Underneath, the base of a small robot arm is open, so that its wiring can be reached. A removable floor closes it. Origin on the arm's upright axis; X forward, in mm.

- The floor is screwed from below to a flat face 10 above the arm's mounting plate, with M3 at (±49.5, ±49.5) and (-104, ±49.5).
- Openings to cover: a round one, 124 across, about the axis; and a box running back to a connector panel, whose inner face is at x = -158. As far as x = -114 the box is 92 wide, between cast side walls that end at y = ±54; behind that it has sheet walls with their inner faces at y = ±54. Sheet walls and panel end level with the flat face.
- Corner feet stand where |x| exceeds 54 and |y| exceeds 58.
- The main cable bundle is tied down at (-26, 0), on a mount with one M3 screw from above.
- IP30; nothing may touch the mounting plate.
- 1,500 a year.

The floor carries only a cable tie, so a flat sheet is enough: 2 mm DC01, laser-cut and zinc plated. It hangs 8 mm above the mounting plate.

Its front is a disc of 76 mm radius. That overlaps the round opening by 14 mm, enough for the four screws on a 70 mm radius, and passes the front feet, at 79 mm, with 3 mm to spare. A tail 108 mm wide runs back to x = -158 and closes the connector box from below. Behind the casting it does not overlap the sheet walls and the panel but meets them edge to edge; its screw holes let it shift by only 0.2 mm, and IP30 allows gaps up to 2.5 mm. The two parts meet in 10 mm radii, 1 mm clear of the rear feet.

The last screws are at x = -104, so the tail overhangs by 54 mm. Two millimetres of steel is stiff enough for that, since nothing stands on it.

For the cable mount there is one 4.2 mm hole at (-26, 0) for a pressed-in M3 nut. A 2 mm sheet alone would hold only four turns of thread.

CAD program (build123d, mm):

```python
"""Bottom plate."""

import math
from collections import namedtuple
from build123d import *

CENTRE = (0, 0)
LEAD = 0.4  # lead-in of seats and spigots
PITCH = {3: 0.5, 4: 0.7, 5: 0.8, 6: 1, 8: 1.25}
CLEAR = {3: 3.4, 4: 4.5, 5: 5.5, 6: 6.6, 8: 9}


def polar(r, angle, at=CENTRE):
    return at[0] + r * math.cos(math.radians(angle)), at[1] + r * math.sin(math.radians(angle))


def ring(pcd, count, start=0, at=CENTRE):
    return [polar(pcd / 2, start + 360 * k / count, at) for k in range(count)]


def shifted(points, at, turn=0):
    """Points or outline nodes, turned about their origin and moved to at."""
    c, s = polar(1, turn)
    return [(at[0] + u * c - v * s, at[1] + u * s + v * c, *rest) for u, v, *rest in points]


BOX_HALF = 54
PANEL_X = -158
BOTTOM_SCREWS = ring(140, 4, 45) + [(-104, -49.5), (-104, 49.5)]
BASE_SADDLE = (-26, 0)


def point(axis, level, at):
    return Vector({"X": (level, at[0], at[1]), "Y": (at[0], level, at[1]), "Z": (at[0], at[1], level)}[axis[-1]])


def sign(way):
    return -1 if way[0] == "-" else 1


def spot(way, level, at=CENTRE, turn=0):
    """A place whose z points along way, turned from u toward v."""
    return Location(Plane(point(way, level, at), point(way, 0, polar(1, turn)), point(way, sign(way), CENTRE)))


def box(u0, u1, v0, v1, r=0):
    (u0, u1), (v0, v1) = sorted((u0, u1)), sorted((v0, v1))
    return [(u0 + r, v0 + r, r), (u1 - r, v0 + r, r), (u1 - r, v1 - r, r), (u0 + r, v1 - r, r)]


def panel(du, dv, r=0, at=CENTRE):
    return shifted(box(-du / 2, du / 2, -dv / 2, dv / 2, r), at)


def disc(d, at=CENTRE):
    return [(*at, d / 2)]


def arcs(nodes, grow=0):
    """Start, middle and end of the arc at each node, and its radius, with the outline grown all round."""
    normals = [math.degrees(math.atan2(b[1] - a[1], b[0] - a[0]) - math.acos((a[2] - b[2]) / math.dist(a[:2], b[:2])))
               for a, b in zip(nodes, nodes[1:] + nodes[:1])]
    found = []
    for (u, v, r), a, b in zip(nodes, normals[-1:] + normals[:-1], normals):
        sweep = (b - a) % 360 if r > 0 else -((a - b) % 360) if r < 0 else (b - a + 180) % 360 - 180
        if r * (r + grow) > 0:
            found.append((*(polar(r + grow, a + sweep * k / 2, (u, v)) for k in range(3)), r + grow))
        else:
            found.append((*[polar((r + grow) / math.cos(math.radians(sweep / 2)), a + sweep / 2, (u, v))] * 3, 0))
    return found


def wire(nodes, axis="Z", level=0, grow=0):
    if len(nodes) == 1:
        return Wire.make_circle(nodes[0][2] + grow, Plane(spot(axis[-1], level, nodes[0], 100)))
    edges, bends = [], arcs(nodes, grow)
    for (*three, r), following in zip(bends, bends[1:] + bends[:1]):
        if r:
            edges.append(Edge.make_three_point_arc(*(point(axis, level, p) for p in three)))
        edges.append(Edge.make_line(point(axis, level, three[2]), point(axis, level, following[0])))
    return Wire(edges)


def sketch(nodes, axis="Z", level=0, grow=0):
    return Face(wire(nodes, axis, level, grow))


def prism(nodes, axis, start, end, grow=0):
    return Solid.extrude(sketch(nodes, axis, start, grow), point(axis, end - start, CENTRE))


def spun(profile, place=Location()):
    """A body of revolution through points (r, z)."""
    return Solid.revolve(Face(Wire.make_polygon([(-0.6 * r, 0.8 * r, z) for r, z in profile])), 360, Axis.Z).moved(place)


def pilot_hole(cut):
    """Diameter and extra depth of the drill that goes before a tap or reamer."""
    return (round(cut.d - PITCH[cut.d] + 0.01, 1), 3 * PITCH[cut.d]) if cut.kind == "tap" else (round(cut.d - 0.2, 1), 1)


def removed(cut):
    """The bodies that a feature takes away."""
    depth, r, everything = abs(cut.top - cut.floor), cut.d / 2, panel(900, 900)
    if cut.kind in ("face", "pocket"):
        return [prism(cut.shape or everything, cut.way, cut.top, cut.floor)]
    if cut.kind == "boss" and cut.fit:
        r = cut.shape[0][2]
        return [spun([(r - LEAD, 0), (r, -LEAD), (r, -depth), (300, -depth), (300, 0)], spot(cut.way, cut.top, cut.shape[0]))]
    if cut.kind == "boss":
        return [prism(everything, cut.way, cut.top, cut.floor).cut(prism(cut.shape, cut.way, cut.top, cut.floor))]
    if cut.kind == "track":
        centre_line = Wire([Edge.make_three_point_arc(*(point(cut.way, cut.floor, at) for at in cut.shape))])
        return [Solid.extrude(Face(centre_line.offset_2d(r)), (0, 0, depth))]
    profile = [(r + LEAD, 0), (r, -LEAD), (r, -depth)] if cut.fit else [(r + depth * (cut.kind == "funnel"), 0), (r, -depth)]
    if cut.kind in ("tap", "ream"):
        d, more = pilot_hole(cut)
        profile += [(d / 2, -depth), (d / 2, -depth - more)]
    tip = profile[-1][0] * math.tan(math.radians(20)) * (cut.kind in ("tap", "ream", "drill"))
    return [spun([(0, 0), *profile, (0, profile[-1][1] - tip)], spot(cut.way, cut.top, at)) for at in cut.shape]


def machine(cuts):
    """Cuts the features from the part that is being built."""
    for cut in cuts:
        add(removed(cut), mode=Mode.SUBTRACT, clean=cut is cuts[-1])


Sheet = namedtuple("Sheet", "t outline holes flaps cuts", defaults=((), ()))


def holes(points, d):
    return [disc(d, at) for at in points]


CLINCH = {3: (4.2, 6.3, 1.5), 4: (5.4, 7.9, 2)}  # self-clinching nuts: hole, body, height
BOTTOM_PLATE = Sheet(2, [(*CENTRE, 76), (-62, 63.5, -10), (PANEL_X + 3, BOX_HALF - 3, 3), (PANEL_X + 3, 3 - BOX_HALF, 3), (-62, -63.5, -10)],
                     holes(BOTTOM_SCREWS, CLEAR[3]) + holes([BASE_SADDLE], CLINCH[3][0]))
sheet = BOTTOM_PLATE

t = radius = sheet.t
with BuildPart() as piece:
    extrude(Face(wire(sheet.outline), [wire(h) for h in sheet.holes]), t, dir=(0, 0, 1))
    for flap in sheet.flaps:
        a, b = Vector(flap.a), Vector(flap.b)
        hinge = Axis(b + (0, 0, t + radius), a - b)
        add(Solid.revolve(Face(Wire.make_polygon([a, b, b + (0, 0, t), a + (0, 0, t)])), flap.angle, hinge))
        leaf = Solid.extrude(Face(wire(flap.outline), [wire(h) for h in flap.holes]), (0, 0, t))
        add(leaf.moved(Location(Plane(b, a - b, (0, 0, 1)))).rotate(hinge, flap.angle))
    machine(sheet.cuts)

result = piece.part
```
